This cap closes the inboard end of a track motor's dry tube on a crawler that dives to 50 m and is proved at 7.5 bar. The aluminium tube is 90 mm outside; its bore is 85.6 mm for the first 9.2 mm, then narrows by a 20° ramp to a sealing bore of 83.6 mm that runs to 29 mm from the end, and four 4.5 mm holes for M4 screws lie 5 mm from the end. A cable gland and a vacuum test plug, both M10 with face seals, must go through the cap; the motor's tail, with its looped leads, ends 27 mm inside the tube, and service staff must be able to draw the cap. Yearly need: 20.

Round, sealed and made 20 times a year, the cap is turned from 6061-T6 bar and hard anodised against sea water.

A 90 mm flange bears on the tube's end and takes the 4.1 kN of proof pressure, so the four M4 screws only keep the cap in. The spigot is 28 mm long. A step of 85.45 mm fills the wide mouth, then a land of 83.45 mm carries two 3.53 mm O-rings in grooves 4.8 mm wide.

The end is 15 mm thick because of the screws: their blind radial holes run in further than the edge of the recess, and must stay in solid metal. Under pressure it sees about 1.24 × 0.75 × 34²/15² = 5 MPa. Behind it a 68 mm recess leaves room for the motor's tail and leads.

The two M10 ports lie 24 mm each side of the axis. Two slots in the flange take a screwdriver to pry the cap out.

The model, in OpenSCAD:

```openscad
// Motor cap.

$fn = 180;
eps = 0.01;

POINT = 0.3;  // height of a 118 degree drill point, in diameters
RUN_OUT = 3;  // pitches drilled below a blind thread

GROOVE_DEPTH = 2.8;
GROOVE_W = 4.8;
SPIGOT_L = 28;
SPIGOT_PLAY = 0.15;
SPIGOT_SCREW = 5;
SPIGOT_GROOVES = [12.5, 20];
// a tube's mouth clears the O-rings until they are past its holes
MOUTH_WIDER = 2;
MOUTH_LENGTH = 9.2;
PRY_SLOT = [14, 3, 6];  // length, width, depth
CAN_D = 90;
CAN_BORE = 83.6;
CAN_CAP_T = 6;
CAN_PORT_R = 24;
CAN_PORT_D = 10;
HULL_FLOOR = 15;
RECESS_D = 68;

SCREW_D = 4;
SCREW_CORE = 3.3;
SCREW_PITCH = 0.7;
SCREW_DEPTH = 9;

CAN_STEP = CAN_BORE + MOUTH_WIDER - SPIGOT_PLAY;
CAN_LAND = CAN_BORE - SPIGOT_PLAY;

// A blind tapped hole up from z = 0, ending in the drill's point.
module tapped_hole(d, core, pitch, depth) {
    floor_z = depth + RUN_OUT * pitch;
    rotate_extrude()
        polygon([
            [0, -1], [d / 2, -1], [d / 2, depth], [core / 2, depth],
            [core / 2, floor_z], [0, floor_z + POINT * core]
        ]);
}

// Two in the flange below z = 0, where a screwdriver bears on the tube's end.
module pry_slots(d) {
    length = PRY_SLOT[0];
    width = PRY_SLOT[1];
    depth = PRY_SLOT[2];
    flat = length - width;
    for (a = [0, 180])
        rotate([0, 0, a]) {
            translate([d / 2 - depth, 0, -width / 2])
                rotate([90, 0, 90])
                    linear_extrude(depth + eps)
                        hull()
                            for (side = [-1, 1])
                                translate([side * flat / 2, 0])
                                    circle(d = width);
            // opens the slot through the flange's face, outside the spigot
            difference() {
                translate([d / 2 - depth, -flat / 2, -width / 2])
                    cube([depth + eps, flat, width / 2 + eps]);
                translate([0, 0, -width])
                    cylinder(d = CAN_STEP - 2 * eps, h = 2 * width);
            }
        }
}

// A flange below z = 0 and a hollow spigot above it.
module cap_section() {
    r = CAN_D / 2;
    wide = CAN_STEP / 2;
    land = CAN_LAND / 2;
    recess = RECESS_D / 2;
    step = MOUTH_LENGTH - 0.2;
    floor_z = HULL_FLOOR - CAN_CAP_T;
    difference() {
        polygon([
            [0, -CAN_CAP_T],
            [r - 1, -CAN_CAP_T], [r, -CAN_CAP_T + 1],
            [r, 0],
            // a step that fills the mouth, then the land of the O-rings
            [wide, 0],
            [wide, step - 0.3], [wide - 0.3, step],
            [land, step],
            [land, SPIGOT_L - 1], [land - 1, SPIGOT_L],
            [recess + 0.5, SPIGOT_L], [recess, SPIGOT_L - 0.5],
            [recess, floor_z],
            [0, floor_z]
        ]);
        for (z = SPIGOT_GROOVES)
            translate([CAN_BORE / 2 - GROOVE_DEPTH, z])
                square([GROOVE_DEPTH + 1, GROOVE_W]);
    }
}

difference() {
    rotate_extrude() cap_section();

    pry_slots(CAN_D);

    // ports
    for (side = [-1, 1])
        translate([0, side * CAN_PORT_R, -CAN_CAP_T - 1])
            cylinder(d = CAN_PORT_D, h = HULL_FLOOR + 2);

    // holes that point at the axis, evenly spaced round it
    for (k = [0:3])
        rotate([0, 0, 45 + 90 * k])
            translate([CAN_STEP / 2, 0, SPIGOT_SCREW])
                rotate([0, -90, 0])
                    tapped_hole(SCREW_D, SCREW_CORE, SCREW_PITCH, SCREW_DEPTH);
}
```
